Design the piece that passes a coil spring's force to the soft shoulder of a silicone plug. Datum: the shoulder face; distances run backward.
- Silicone: a flat shoulder 92 mm across, with a neck of 68 (69.2 on the thickest cable) that runs 40 back from it through the piece.
- Spring: wire 8.5, 89 outside, 72 inside. Its end must sit 3 mm behind the shoulder and stay centred, clear of the neck.
- Socket round it: 92 across.
- Load: 1,230 N as fitted, up to 1,700 N when hot. The piece follows the rubber by several millimetres as it swells.
- It is slid on over the cable by hand, and the greased neck is then pushed into it.
- −25 °C to about 75 °C, in a closed space. Non-magnetic, as it surrounds 1,250 A.
- 10,000 a year.

An angle ring does both jobs: a flange to press and a spigot to guide. The flange is 88.5 across and 3 thick. It covers nearly the whole coil, so the spring bears almost straight through it and bends it little. It leaves 1.75 a side to the socket, enough to slide freely.

Between neck and coil there are only 2 mm a side. The spigot uses 1.25 of them: 71.5 outside, 0.25 clear of the spring, and 69 inside, 0.5 clear of the neck. On the thickest cable the neck is 0.1 a side tight, which the greased rubber takes up. It reaches 8 mm past the flange, about one wire thickness, so it holds the end coil. A 1 mm lead-in at the shoulder side guides the neck in.

Aluminium 6061-T6 is non-magnetic and easily strong enough. The piece is turned from tube, spigot first, as solid bar would mostly become chips. Its 0.3 mm edge breaks keep the flange from cutting the rubber.

The model, in FreeCAD:

```python
"""Pressure sleeve."""

import FreeCAD as App
import Part
from FreeCAD import Vector

SLEEVE_FLANGE_D, SLEEVE_FLANGE_T, SLEEVE_H = 88.5, 3, 11
SLEEVE_OD, SLEEVE_ID = 71.5, 69  # the spigot clears the coil, and the silicone neck on all but the thickest cables
SLEEVE_LEAD_IN = 1
EDGE = 0.3  # edge break on turned pieces

flange_r, spigot_r, bore_r = SLEEVE_FLANGE_D / 2, SLEEVE_OD / 2, SLEEVE_ID / 2

profile = Part.makePolygon([
    Vector(bore_r + SLEEVE_LEAD_IN, 0, 0),
    Vector(flange_r - EDGE, 0, 0),
    Vector(flange_r, 0, -EDGE),
    Vector(flange_r, 0, -SLEEVE_FLANGE_T + EDGE),
    Vector(flange_r - EDGE, 0, -SLEEVE_FLANGE_T),
    Vector(spigot_r, 0, -SLEEVE_FLANGE_T),
    Vector(spigot_r, 0, -SLEEVE_H),
    Vector(bore_r + EDGE, 0, -SLEEVE_H),
    Vector(bore_r, 0, -SLEEVE_H + EDGE),
    Vector(bore_r, 0, -SLEEVE_LEAD_IN),
    Vector(bore_r + SLEEVE_LEAD_IN, 0, 0),
])
sleeve = Part.Face(profile).revolve(Vector(0, 0, 0), Vector(0, 0, 1), 360)

result = sleeve
Part.show(result)
```
